Insulation is needed between a motor coil and the steel tooth it is wound on, one piece for each side of the tooth.

Take the tooth's centre line and the motor axis as datums. The tooth's flank is 3.3 mm from the centre line. It runs from a shoe at 21.5 from the axis to a yoke at 32.5, and the stack is 40 long. The slot is shared with the next tooth; its middle plane lies at 15° to the centre line, and the wound coil stops 0.25 mm short of it. Plastic caps at both ends of the stack leave rebates 2.1 deep for the insulation.

The coil must also be covered toward its neighbour at the slot's inner and outer corners. It can reach 130 °C and is tested at 1.5 kV. The wire goes on after this part is in place. 720,000 pieces a year.

Moulded walls would be too thick here: only 0.25 mm is left beside the coil. Polyester film of 0.19 mm fits that gap and withstands about 10 kV, well over the test.

The blank is cut on a steel-rule die and creased over a hot form into a channel that covers shoe, flank and yoke. The creases are rounded at 0.38, twice the film's thickness, so it lies in the slot's corners.

It is 44 long on a 40 stack. The 2 mm at each end lies in the caps' rebates, so no steel edge faces the wire.

Both edges carry a 4 mm flap. They stand open while the coil is wound, and are then ironed over it along the slot's middle plane. There they part this coil from the next at both corners. The coil itself traps the film, so it needs no glue.

The part in build123d (millimetres):

```python
"""Slot liner."""

from functools import cache
from math import radians, tan
from build123d import *

TEETH, LAYERS, SHEET = 12, 80, 0.5
STACK = LAYERS * SHEET
HALF_PITCH = 180 / TEETH
TOOTH_W = 6.6
YOKE = 32.5
SHOE_ROOT = 21.5
SEAM_PLAY = 0.02
LINER_T, LINER_LAP, LINER_FLAP = 0.19, 2, 4  # the film laps each end cap by 2, and folds round both edges of the coil


def liner_path():
    """The film's outer face, from the shoe's flap round the half slot to the yoke's flap."""
    def middle(y):
        return y * tan(radians(HALF_PITCH)) - SEAM_PLAY, y

    return [middle(SHOE_ROOT + LINER_FLAP), middle(SHOE_ROOT), (TOOTH_W / 2, SHOE_ROOT), (TOOTH_W / 2, YOKE), middle(YOKE), middle(YOKE - LINER_FLAP)]


@cache
def make_slot_liner():
    """Creased film round one side of a coil; it springs into the end caps' rebates, and both flaps are laid over the coil after winding."""
    shoe_flap, *corners, yoke_flap = (Vector(*spot) for spot in liner_path())
    with BuildPart() as part:
        with BuildSketch() as section:
            Polygon(*reversed(corners), align=None)
            fillet(section.vertices(), 2 * LINER_T)
            offset(amount=-LINER_T, mode=Mode.SUBTRACT)
            with Locations((shoe_flap + yoke_flap) / 2):
                Rectangle(4 * LINER_T, (yoke_flap - shoe_flap).length, rotation=-HALF_PITCH, mode=Mode.SUBTRACT)
        extrude(amount=STACK / 2 + LINER_LAP, both=True)
    return part.part


result = make_slot_liner()
```
